Design the main shaft of a 1,500 W servo motor. Stations run rearward from the mounting face.

- Load: 19 h6 end, tip at -40, with a 6 × 6 × 22 key and an M6 thread. The hub must stay 1 mm clear of a pilot that ends at -3.5.
- Front bearing: 25 mm bore, from -1 to 14, fixed to the shaft both ways. The shaft enters it from the rear, through a 46 mm hole.
- Rotor pack: 28 mm bore, from 20 to 80, slid on from the rear. Its tab is 4.94 mm wide and reaches in to 11.8 mm radius.
- Rear bearing: 15 mm bore, from 81 to 92.
- Encoder: a 5.98 mm plug enters 4 mm into the rear end and is held by an M3 screw. Nothing may pass 93.

It sees 490 N radial at -35, 147 N axial either way, 14.3 N m peak and 5,000 rpm. Quantity: 10,000 yearly.

The diameters fall away on both sides of one 31 mm collar, so the shaft turns from bar in two chuckings. C45 is enough: the worst section is the 18.5 mm relief at the output shoulder, where 490 N × 30.5 mm gives 24 MPa in bending and 14.3 N m gives 11.5 MPa in shear.

That shoulder stands at -4.5 and stops the hub 1 mm off the pilot. The front bearing sits between the collar and a snap ring in a 24.2 mm groove. Both bearing seats are 0.01 mm over nominal for a press fit. The rotor seat is 27.94 mm, so the pack slides on and is bonded.

Its keyway is 5 mm wide and runs out at the rear, where the tab enters. Each ground seat has a relief 1 mm wide and about 0.25 mm deep for the wheel. The rear end, at 92.5, has a 6 mm pilot bore with the M3 thread in its floor.

The model, in CadQuery:

```python
"""Shaft."""

import math
import cadquery as cq

SHAFT_D, SHAFT_OUT, SHOULDER_AT = 18.99, 40, -4.5  # the shoulder holds the load's hub 1 mm off the pilot
KEY_W, KEY_L, KEY_DEEP, KEY_BACK = 6, 22, 3.5, 3
END_THREAD, END_THREAD_L, END_DRILL_L = 6, 10, 14
DRAFT = 1
LEAD_IN = 0.5
TOOL_R = 0.4
PRESS = 0.01
PIN_PRESS = 0.02
TAP_DRILL = {2: 1.6, 2.5: 2.05, 3: 2.5, 4: 3.3, 5: 4.2, 6: 5, 16: 14.5}
B6205, B6202, MR106 = (25, 52, 15, 33.6), (15, 35, 11, 21.4), (6, 10, 3, 7.2)
FRONT_BEARING_AT, REAR_BEARING_AT = -1, 81
RETAINER_AT = FRONT_BEARING_AT + B6205[2]
SNAP_GROOVE_D = 24.2
SNAP_GROOVE_W = 1.3
SNAP_T = 1.2
SNAP_AT = FRONT_BEARING_AT - SNAP_T
WAVE_AT = REAR_BEARING_AT + B6202[2]
STACK_AT, SHEET, SHEETS = 22, 0.5, 112
STACK_L = SHEET * SHEETS
CORE_SEAT_D = 28
CORE_KEY_W, CORE_KEY_DEEP, CORE_PLAY = 5, 2.5, 0.06
PLATE_T = 2
COLLAR_D, REAR_COLLAR_D, UNDERCUT_W, UNDERCUT_DEEP = 31, 19, 1, 0.25
CORE_SEAT_AT, CORE_END_AT = STACK_AT - PLATE_T, STACK_AT + STACK_L + PLATE_T
SHAFT_END_AT = WAVE_AT + LEAD_IN
PLUG_L = 4
CENTRE_TAP_L = 7
CENTRE_DRILL_L = 9


def lean(height, angle=DRAFT):
    return height * math.tan(math.radians(angle))


def level(z):
    return cq.Workplane("XY", origin=(0, 0, z))


def drilled(d, depth, tap=None, tap_depth=0):
    """The room of a blind hole with its drill point, from z = 0 down; the thread stands at its major diameter."""
    mouth = [(tap / 2, 0), (tap / 2, -tap_depth), (d / 2, -tap_depth)] if tap else [(d / 2, 0)]
    return (
        cq.Workplane("XZ")
        .polyline([(0, 0), *mouth, (d / 2, -depth), (0, -depth - lean(d / 2, 20))])
        .close()
        .revolve(360, (0, 0, 0), (0, 1, 0))
    )


JOURNALS = [  # ground diameter, from, to
    (SHAFT_D, -SHAFT_OUT, SHOULDER_AT), (B6205[0] + PRESS, SHOULDER_AT, RETAINER_AT),
    (CORE_SEAT_D - CORE_PLAY, CORE_SEAT_AT, CORE_END_AT), (B6202[0] + PRESS, REAR_BEARING_AT, SHAFT_END_AT)]
UNDERCUTS = [  # diameter beside it, from
    (SHAFT_D, SHOULDER_AT - UNDERCUT_W), (B6205[0], RETAINER_AT - UNDERCUT_W), (CORE_SEAT_D, CORE_SEAT_AT), (B6202[0], REAR_BEARING_AT)]
KEY_AT = KEY_BACK + KEY_L / 2 - SHAFT_OUT
CORE_KEYWAY = (CORE_SEAT_AT, CORE_END_AT + CORE_KEY_W / 2)  # centres of its two round ends

out, front, core, rear = (d / 2 for d, _, _ in JOURNALS)
end, collar, bore, c = SHAFT_END_AT, COLLAR_D / 2, MR106[0] / 2, LEAD_IN
PLUG_SEAT_R = 0.2

shaft = (
    cq.Workplane("XZ")
    .polyline([
        (0, -SHAFT_OUT), (out - c, -SHAFT_OUT), (out, c - SHAFT_OUT), (out, SHOULDER_AT),
        (front - c, SHOULDER_AT), (front, SHOULDER_AT + c), (front, RETAINER_AT),
        (collar, RETAINER_AT), (collar, CORE_SEAT_AT), (core, CORE_SEAT_AT),
        (core, CORE_END_AT - c), (core - c, CORE_END_AT), (REAR_COLLAR_D / 2 + TOOL_R, CORE_END_AT)])
    .tangentArcPoint((-TOOL_R, TOOL_R))
    .lineTo(REAR_COLLAR_D / 2, REAR_BEARING_AT)
    .lineTo(rear, REAR_BEARING_AT)
    .lineTo(rear, end - c)
    .lineTo(rear - c, end)
    .lineTo(bore + c, end)
    .lineTo(bore, end - c)
    .lineTo(bore, end - PLUG_L + PLUG_SEAT_R)
    .tangentArcPoint((-PLUG_SEAT_R, -PLUG_SEAT_R))
    .lineTo(0, end - PLUG_L)
    .close()
    .revolve(360, (0, 0, 0), (0, 1, 0))
)

# Run-outs for the grinding wheel
for d, z in UNDERCUTS:
    shaft = shaft.cut(level(z).circle(d).circle(d / 2 - UNDERCUT_DEEP).extrude(UNDERCUT_W))

# Groove of the snap ring, which stops the shaft from being pushed back through the bearing
shaft = shaft.cut(level(SNAP_AT).circle(collar).circle(SNAP_GROOVE_D / 2).extrude(SNAP_GROOVE_W))

shaft = shaft.cut(
    drilled(TAP_DRILL[END_THREAD], END_DRILL_L, END_THREAD, END_THREAD_L)
    .rotate((0, 0, 0), (1, 0, 0), 180)
    .translate((0, 0, -SHAFT_OUT))
)
shaft = shaft.cut(drilled(TAP_DRILL[3], CENTRE_DRILL_L, 3, CENTRE_TAP_L).translate((0, 0, end - PLUG_L)))

# Keyways for the load and the rotor core
shaft = shaft.cut(
    cq.Workplane("YZ", origin=(out - KEY_DEEP, 0, 0))
    .center(0, KEY_AT)
    .slot2D(KEY_L, KEY_W - PIN_PRESS, 90)
    .extrude(KEY_W)
)
shaft = shaft.cut(
    cq.Workplane("YZ", origin=(CORE_SEAT_D / 2 - CORE_KEY_DEEP, 0, 0))
    .center(0, sum(CORE_KEYWAY) / 2)
    .slot2D(CORE_KEYWAY[1] - CORE_KEYWAY[0] + CORE_KEY_W, CORE_KEY_W, 90)
    .extrude(CORE_KEY_W)
)

result = shaft
```
